- Job: lower cylinder of an air nipper, and the round end by which customers clamp it. Datum: centre of the underside, z up.
- Clamp: 45 mm bore, 35 mm deep.
- Air: G1/8 fitting, central in the underside.
- Piston: for a 40 mm bore, 11 mm tall. Its underside travels from z = 11 to 31. The space above it must breathe.
- Body: sits on this part at z = 46.5. Its outline is 62 mm round with 54 mm flats, and it has a 43 mm recess. Four M5 screws on a 38 mm square come down to z = 40.
- Divider: rests on this part at z = 48.5, inside that recess.
- 4 mm switches slide up past this part into slots at x = ±5, y = ±24.8.
- Load: 8 bar. It pushes 1005 N down on the floor and 955 N down through the divider.
- Quantity: 400 a year.

Clamp and bore settle the wall: 45 mm outside and 40 mm inside leave 2.5 mm. At 8 bar the hoop stress is 0.8 × 20 / 2.5 = 6.4 MPa, so 6061-T6 is ample.

I turn the part from a profile with the body's outline and slots. The flange then matches the body, and the switches slide through it. The flange runs from z = 39 to 46.5. Its through threads give the M5 screws 6.5 mm of engagement, for 1960 / 4 = 490 N each.

A 42.95 mm spigot, 2 mm high, centres the body and carries the divider on its end. The bore's mouth widens by 0.4 mm in radius over 1 mm, to let the piston seal in.

The floor is at z = 10.5, 0.5 mm below the piston. The port's thread drill stops at z = 9 and a 4 mm passage goes on. A 1.5 mm vent at z = 44.8 stays above the piston's top, which reaches 42.

The model, in CadQuery:

```python
"""Shank. Lower cylinder, clamping shank and flange."""

import math

import cadquery as cq

M5 = (5, 0.8, 4.2)
G1_8 = (9.728, 0.907, 8.8)  # ISO 228 G1/8 air port
EDGE_BREAK = 0.3
BORE = 40
BORE_LEAD, BORE_LEAD_RISE = 1, 0.4  # seal lead-in at the bore's mouth
BODY_D, BODY_FLATS = 62, 54
SLOT_X, SLOT_D, SLOT_MOUTH, SLOT_DEPTH = 5, 4.2, 3.2, 4.3
TIE_PITCH = 38
SHANK_D, SHANK_H, SHANK_CHAMFER = 45, 39, 1
SEAM_Z = 46.5
FLOOR_Z = 10.5
SPIGOT_D, SPIGOT_H, SPIGOT_PLAY = 43, 2, 0.05
VENT_D, VENT_Z = 1.5, 44.8
PORT_FACE_D, PORT_THREAD, PORT_DRILL = 15, 7, 8.5
INLET_FACE_DEPTH, INLET_D = 0.5, 4
SLOT_Y = BODY_FLATS / 2 - SLOT_DEPTH + SLOT_D / 2


def air_port(plane, passage_d, passage_depth):
    thread = cq.Workplane(plane).circle(G1_8[0] / 2).extrude(PORT_THREAD)
    drill = cq.Workplane(plane).circle(G1_8[2] / 2).extrude(PORT_DRILL)
    passage = cq.Workplane(plane).circle(passage_d / 2).extrude(passage_depth)
    return thread.union(drill).union(passage)


def half_section(points):
    """A section in (radius, height), to be revolved about Z."""
    return cq.Workplane("XZ").polyline(points).close()


def body_outline(z):
    r, y = BODY_D / 2, BODY_FLATS / 2
    x = math.sqrt(r**2 - y**2)
    return (
        cq.Workplane("XY", origin=(0, 0, z))
        .moveTo(-x, -y)
        .lineTo(x, -y)
        .threePointArc((r, 0), (x, y))
        .lineTo(-x, y)
        .threePointArc((-r, 0), (-x, -y))
        .close()
    )


def switch_slots(height):
    rounds = cq.Workplane("XY").rarray(2 * SLOT_X, 2 * SLOT_Y, 2, 2).circle(SLOT_D / 2).extrude(height)
    mouths = cq.Workplane("XY").rarray(2 * SLOT_X, BODY_FLATS, 2, 2).rect(SLOT_MOUTH, SLOT_D).extrude(height)
    return rounds.union(mouths)


top = SEAM_Z + SPIGOT_H
spigot_r = (SPIGOT_D - SPIGOT_PLAY) / 2

flange = (
    body_outline(SHANK_H)
    .extrude(SEAM_Z - SHANK_H)
    .faces(">Z").edges().chamfer(EDGE_BREAK)
    .cut(switch_slots(SEAM_Z))
)
stem = cq.Workplane("XY").circle(SHANK_D / 2).extrude(SHANK_H).faces("<Z").edges().chamfer(SHANK_CHAMFER)
spigot = (
    cq.Workplane("XY", origin=(0, 0, SEAM_Z))
    .circle(spigot_r)
    .extrude(SPIGOT_H)
    .faces(">Z").edges().chamfer(EDGE_BREAK)
)
bore = half_section([
    (0, FLOOR_Z),
    (BORE / 2, FLOOR_Z),
    (BORE / 2, top - BORE_LEAD),
    (BORE / 2 + BORE_LEAD_RISE, top),
    (0, top),
]).revolve(360, (0, 0, 0), (0, 1, 0))
shank = flange.union(stem).union(spigot).cut(bore)

# Closing port, G1/8, in a spot face
spot_face = cq.Workplane("XY").circle(PORT_FACE_D / 2).extrude(INLET_FACE_DEPTH)
inlet = air_port(cq.Plane((0, 0, INLET_FACE_DEPTH)), INLET_D, FLOOR_Z)
shank = shank.cut(spot_face).cut(inlet)

ties = (
    cq.Workplane("XY", origin=(0, 0, SHANK_H))
    .rarray(TIE_PITCH, TIE_PITCH, 2, 2)
    .circle(M5[0] / 2)
    .extrude(SEAM_Z - SHANK_H)
)
shank = shank.cut(ties)

# The room over the lower piston breathes through this vent
vent = cq.Workplane("XZ", origin=(0, 0, VENT_Z)).circle(VENT_D / 2).extrude(BODY_FLATS / 2)
shank = shank.cut(vent)

result = shank
```
